A benchtop pump's chassis carries all its parts and forms the rear, floor, front and a panel that leans back 26.5° from 125.5 mm up; a cover 132.6 mm wide inside closes the rest. In mm from the middle (x), rear (y) and bench (z), the rear holds an 80 mm fan at x 0, z 147, a C14 inlet at -37.5, 66.5, a switch at 47, 76 and a DA-15 plug at 10, 87.5; the floor, at z 10, has feet at y 26 and 172, and carries driver and supply; the front, at y 183, holds the motor's bracket at z 70, whose posts and their base need 76 × 54, and the panel a display and keys. Ten M4 studs, for bracket, driver, supply and earth wires, and two braces that join the floor's flanges to the front's are welded on later and need no holes. The chassis bears 100 N down on the pump head, 19 mm ahead of the front, daily 70% ethanol, and an earth path of 0.1 ohm at most; 3,000 a year.

The chassis has to hold many units in fixed places, stand ethanol and carry the earth. One piece of 1.2 mm 304, laser-cut and bent, does this without a mould to pay off over 3,000 a year, and the metal runs unbroken from inlet to panel.

Side flanges 16 mm deep stiffen the walls and give the cover something to screw to. Their free corners are cut back by 11 mm; left square, the floor's and front's flanges would overlap by 2 mm where they meet.

An M4 thread would have only 1.2 / 0.7 = 1.7 turns in this sheet, so the holes for the cover and feet are 5.4 mm, for clinch nuts.

The front's opening is 76 × 50 mm with round ears for the upper posts. Sixteen slots of 24 × 4 mm let air in through the floor, under the motor, where a spill from above can't fall in. The fan draws it out through three rings of slots.

The part in CadQuery (millimetres):

```python
"""Chassis."""

from math import cos, radians, sin, tan
import cadquery as cq

WIDTH, DEPTH, FOOT_H, TOP = 135, 185, 10, 210
T, BEND_R, RELIEF, SEAM = 1.2, 1.2, 1.5, 0.2  # reliefs at the flanges' ends
SHOULDER_R, BEVEL, KNEE, LEAN, SLOPE_L, OVERHANG = 12, 15, 125.5, 26.5, 92.6, 2
FLANGE = 16
MITRE = 11
SCREW_IN = 6.5
REAR_SCREWS, FLOOR_SCREWS, FLOOR_SCREW_Z, SLOPE_SCREW = (42, 177), (33, 155), 19.5, 57
FEET = [(-49, 26), (49, 26), (-42, 172), (42, 172)]  # the front pair stands close under the head
FAN_Z = 147
FAN_PITCH = 71.5
GRILLE_R = (16.5, 26.5, 36.5)
GRILLE_W = 5
GRILLE_ARC = 60
INLET_AT, INLET_CUT, INLET_PITCH = (-37.5, 66.5), (27, 31), 36
PORT_AT = (10, 87.5)
PORT_PITCH = 33.3
SWITCH_AT = (47, 76)
SWITCH_CUT = (13, 19.2)
HEAD_CUT, HEAD_CUT_Y, HEAD_CUT_EAR = (76, 50), -3, 9
VENT, VENT_Y, VENT_PITCH, VENT_GRID = (24, 4), 118, (28, 9), (2, 8)  # air inlet in the floor
CLINCH_HOLE = {3: 4.2, 4: 5.4}
M4_HOLE = 4.5
OVERLAY_S = 45.5
WINDOW_S = 48.5
KEY_X = 47
KEY_D = 13
ROUND_KEY_S = 63.5
LONG_KEY_S = 38.5
KEYS = [(x, s) for x in (-KEY_X, KEY_X) for s in (ROUND_KEY_S, LONG_KEY_S)]
PANEL_WINDOW = (77, 57)
CONTROL_HOLES = (100, 62)
PANEL_STUD_X = 49
PANEL_FOOT_Y = 114
TIES = [(24, 46), (5, 68)]
TIE_SLOT = (5, 2)
TIE_PITCH = 6
AXIS_Z = 70
POST_X = 31
POST_Y = 21
INNER = WIDTH - 2 * T
FRONT_Y = DEPTH - OVERHANG
REAR = cq.Plane.named("XZ")
FLOOR = cq.Plane((0, 0, FOOT_H), (-1, 0, 0), (0, 0, -1))
FRONT = cq.Plane((0, FRONT_Y, 0), (-1, 0, 0), (0, 1, 0))
SLOPE = cq.Plane((0, FRONT_Y, KNEE), (-1, 0, 0), (0, cos(radians(LEAN)), sin(radians(LEAN))))
SIDES = (-1, 1)


def corners(w, h, x=0, y=0):
    return [(x + i * w / 2, y + j * h / 2) for j in SIDES for i in SIDES]


slope_screw = SLOPE.toWorldCoords((0, SLOPE_SCREW, -SCREW_IN))
COVER_SCREWS = {
    1: [*[(SCREW_IN, z) for z in REAR_SCREWS], *[(y, FLOOR_SCREW_Z) for y in FLOOR_SCREWS]],
    -1: [*[(SCREW_IN, z) for z in REAR_SCREWS], (FRONT_Y - SCREW_IN, REAR_SCREWS[0]), (slope_screw.y, slope_screw.z)],
}
FAN_PINS = corners(FAN_PITCH, FAN_PITCH, 0, FAN_Z)
POSTS = [(-POST_X, POST_Y), (POST_X, POST_Y)]
INLET_SCREWS = [(INLET_AT[0] + i * INLET_PITCH / 2, INLET_AT[1]) for i in SIDES]
PORT_POSTS = [(PORT_AT[0] + i * PORT_PITCH / 2, PORT_AT[1]) for i in SIDES]
STANDOFFS = corners(*CONTROL_HOLES, 0, OVERLAY_S)


def channel(length):
    """Two right-angle bends and their flanges, joined by the wall: the wall's outer face is on top, the flanges run down."""
    inside = (
        cq.Workplane("XY")
        .box(INNER - 2 * T, length, FLANGE)
        .edges("|Y and >Z")
        .fillet(BEND_R)
        .translate((0, 0, -T))
    )
    return (
        cq.Workplane("XY")
        .box(INNER, length, FLANGE)
        .edges("|Y and >Z")
        .fillet(T + BEND_R)
        .cut(inside)
        .edges("|X and <Z")
        .chamfer(MITRE)
    )


def arc_slot(workplane, r, turn):
    def at(radius, angle):
        a = radians(turn + angle)
        return radius * cos(a), radius * sin(a)

    inner, outer, half = r - GRILLE_W / 2, r + GRILLE_W / 2, GRILLE_ARC / 2
    return (
        workplane.moveTo(*at(outer, -half))
        .threePointArc(at(outer, 0), at(outer, half))
        .tangentArcPoint(at(inner, half), relative=False)
        .threePointArc(at(inner, 0), at(inner, -half))
        .tangentArcPoint(at(outer, -half), relative=False)
        .close()
    )


# the bent sheet
crown, crown_in = SLOPE.toWorldCoords((0, SLOPE_L, 0)), SLOPE.toWorldCoords((0, SLOPE_L, -T))
flat = INNER - 2 * (T + BEND_R)
bevel_in, knee_in = T * tan(radians(45 / 2)), T * tan(radians(LEAN / 2))
outside = [(0, TOP - T - SEAM), (0, FOOT_H + BEVEL), (BEVEL, FOOT_H), (FRONT_Y, FOOT_H), (FRONT_Y, KNEE), (crown.y, crown.z)]
inside = [
    (T, TOP - T - SEAM),
    (T, FOOT_H + BEVEL + bevel_in),
    (BEVEL + bevel_in, FOOT_H + T),
    (FRONT_Y - T, FOOT_H + T),
    (FRONT_Y - T, KNEE - knee_in),
    (crown_in.y, crown_in.z),
]
chassis = (
    cq.Workplane("YZ", origin=(SEAM - INNER / 2, 0, 0))
    .polyline(outside + inside[::-1])
    .close()
    .extrude(INNER - 2 * SEAM)
)
for points, radius in ((outside, T + BEND_R), (inside, BEND_R)):
    for y, z in points[1:-1]:
        chassis = chassis.edges(cq.selectors.NearestToPointSelector((0, y, z))).fillet(radius)
chassis = chassis.edges("|Y and >Z").fillet(SHOULDER_R - T - SEAM)
chassis = chassis.edges(cq.selectors.ParallelDirSelector(SLOPE.zDir)).fillet(SHOULDER_R + 0.5)

# flanges and their reliefs
flanges = [
    (REAR, FOOT_H + BEVEL + 4, TOP - SHOULDER_R - 2),
    (FLOOR, BEVEL + 3.5, FRONT_Y - 14),
    (FRONT, FOOT_H + 14, KNEE - 6),
    (SLOPE, 6, SLOPE_L - 16),
]
for wall, start, end in flanges:
    middle = (start + end) / 2
    edge_cuts = (
        cq.Workplane(wall)
        .pushPoints([(i * INNER / 2, middle) for i in SIDES])
        .rect(INNER - flat, end - start)
        .extrude(-T)
    )
    reliefs = (
        cq.Workplane(wall)
        .pushPoints(corners(INNER, end - start + RELIEF, 0, middle))
        .slot2D(INNER - flat + 2 * T, RELIEF)
        .extrude(-T)
    )
    bends = channel(end - start).translate((0, middle, -FLANGE / 2))
    chassis = chassis.cut(edge_cuts).cut(reliefs).union(cq.Workplane(obj=bends.val().moved(cq.Location(wall))))

# rear wall
grille = cq.Workplane("XZ", origin=(0, 0, FAN_Z))
for r in GRILLE_R:
    for turn in (0, 90, 180, 270):
        grille = arc_slot(grille, r, turn)
grille = grille.extrude(-T)
inlet = cq.Workplane("XZ").pushPoints([INLET_AT]).rect(*INLET_CUT).extrude(-T).edges("|Y").fillet(2)
port_w, port_h = 28, 10.4
port_low = port_w / 2 - port_h / tan(radians(80))
port = (
    cq.Workplane("XZ", origin=(PORT_AT[0], 0, PORT_AT[1]))
    .polyline([(-port_low, -port_h / 2), (port_low, -port_h / 2), (port_w / 2, port_h / 2), (-port_w / 2, port_h / 2)])
    .close()
    .extrude(-T)
    .edges("|Y")
    .fillet(2.8)
)
rear_holes = (
    cq.Workplane("XZ")
    .pushPoints(FAN_PINS)
    .circle(M4_HOLE / 2)
    .pushPoints(INLET_SCREWS)
    .circle(CLINCH_HOLE[3] / 2)
    .pushPoints(PORT_POSTS)
    .circle(1.6)
    .pushPoints([SWITCH_AT])
    .rect(*SWITCH_CUT)
    .extrude(-T)
)
chassis = chassis.cut(grille).cut(inlet).cut(port).cut(rear_holes)

# floor
floor_holes = (
    cq.Workplane("XY", origin=(0, 0, FOOT_H))
    .pushPoints(FEET)
    .circle(CLINCH_HOLE[4] / 2)
    .pushPoints([(PANEL_STUD_X, PANEL_FOOT_Y)])
    .circle(M4_HOLE / 2)
    .pushPoints([(x, y + i * TIE_PITCH / 2) for x, y in TIES for i in SIDES])
    .slot2D(*TIE_SLOT)
    .extrude(T)
)
vents = cq.Workplane("XY", origin=(0, VENT_Y, FOOT_H)).rarray(*VENT_PITCH, *VENT_GRID).slot2D(*VENT).extrude(T)
chassis = chassis.cut(floor_holes).cut(vents)

# front wall
head_window = (
    cq.Workplane(FRONT)
    .pushPoints([(0, AXIS_Z + HEAD_CUT_Y)])
    .rect(*HEAD_CUT)
    .extrude(-T)
    .edges("|Y")
    .fillet(1)
)
head_ears = cq.Workplane(FRONT).pushPoints([(x, AXIS_Z + y) for x, y in POSTS]).circle(HEAD_CUT_EAR).extrude(-T)
chassis = chassis.cut(head_window).cut(head_ears)

# slope
panel_window = (
    cq.Workplane(SLOPE)
    .pushPoints([(0, WINDOW_S)])
    .rect(*PANEL_WINDOW)
    .extrude(-T)
    .edges(cq.selectors.ParallelDirSelector(SLOPE.zDir))
    .fillet(1)
)
slope_holes = (
    cq.Workplane(SLOPE)
    .pushPoints(KEYS)
    .circle(KEY_D / 2 - 1.5)
    .pushPoints(STANDOFFS)
    .circle(CLINCH_HOLE[3] / 2)
    .extrude(-T)
)
chassis = chassis.cut(panel_window).cut(slope_holes)

# cover screws
for side, places in COVER_SCREWS.items():
    chassis = chassis.cut(
        cq.Workplane("YZ", origin=(side * WIDTH / 2, 0, 0))
        .pushPoints(places)
        .circle(CLINCH_HOLE[4] / 2)
        .extrude(-side * 2 * T)
    )

result = chassis
```
